The table of an orbital shaker hangs together with its crank pin through one bearing. This part joins that bearing to the sheet-metal carrier under the table.

- Bearing: self-aligning 2201, 12 x 32 x 14 mm. Its upper face lies against the carrier's underside.
- Carrier: a 28 mm hole over the bearing and four 4.5 mm holes at radius 20.5 mm, 90° apart, with screws from above.
- Below the bearing the pin is 15 mm across. It turns and may tilt slightly.
- The carrier circles without turning. At 500 rpm up to 135 N pulls sideways, in a direction that goes round once per turn. 89 N of weight presses down. The bearing must also stay in when the table is lifted.
- Free room: 45 mm round the pin and 25 mm below the carrier.
- Each moving kilogram adds 13.7 N of shaking force.
- 2,000 a year.

Because the pull goes round while this part keeps its direction, every point of the outer ring is loaded in turn. A sliding fit would let the ring creep, so the seat is turned 0.02 mm under the ring's 32 mm.

The seat is 14 mm deep, the bearing's full width. The ring therefore ends flush with the rim, and the carrier lies on both: the table's weight goes straight into the ring. A 2 mm lip underneath holds the bearing when someone lifts the table. Its 28 mm bore leaves 6.5 mm round the pin, enough for its slight tilt.

An outer diameter of 50 mm leaves 2.5 mm of metal on each side of the four M4 threads. They are blind and 10 mm deep, and each screw holds about 135 / 4 = 34 N sideways.

The part shakes with the table, so I turn it from aluminium. It weighs about 50 g; in steel it would be nearly three times that.

The part in FreeCAD (millimetres):

```python
"""Bearing flange."""

import math

import FreeCAD as App
import Part
from FreeCAD import Vector

PIN_BEARING_D = 32
PIN_BEARING_W = 14
SEAT_PRESS = 0.02
CUP_LIP = 2
FLANGE_D, FLANGE_BORE, FLANGE_PITCH_R = 50, 28, 20.5
FLANGE_H = PIN_BEARING_W + CUP_LIP


def on_circle(radius, angles):
    return [(radius * math.cos(math.radians(a)), radius * math.sin(math.radians(a))) for a in angles]


FLANGE_SCREWS = on_circle(FLANGE_PITCH_R, range(0, 360, 90))


def blind_thread(d, tapped, drilled):
    """The room of a blind tapped hole, from z = 0 down."""
    core = {2.5: 2.05, 3: 2.5, 4: 3.3, 5: 4.2}[d] / 2
    thread = Part.makeCylinder(d / 2, tapped, Vector(0, 0, -tapped))
    drill = Part.makeCylinder(core, drilled - tapped, Vector(0, 0, -drilled))
    tip = Part.makeCone(0, core, 0.6 * core, Vector(0, 0, -drilled - 0.6 * core))
    return thread.multiFuse([drill, tip])


def bearing_cup(outer, bearing, bore, height):
    """Open at the top; the lip at its bottom keeps the outer ring."""
    cup = Part.makeCylinder(outer / 2, height)
    cup = cup.cut(Part.makeCylinder(bore / 2, height))
    cup = cup.cut(Part.makeCylinder((bearing - SEAT_PRESS) / 2, height - CUP_LIP, Vector(0, 0, CUP_LIP)))
    rims = [e for e in cup.Edges if e.CenterOfMass.z > height - 0.01]
    return cup.makeChamfer(0.4, rims)


flange = bearing_cup(FLANGE_D, PIN_BEARING_D, FLANGE_BORE, FLANGE_H)
for x, y in FLANGE_SCREWS:
    flange = flange.cut(blind_thread(4, 10, 13).translated(Vector(x, y, FLANGE_H)))

result = flange
Part.show(result)
```
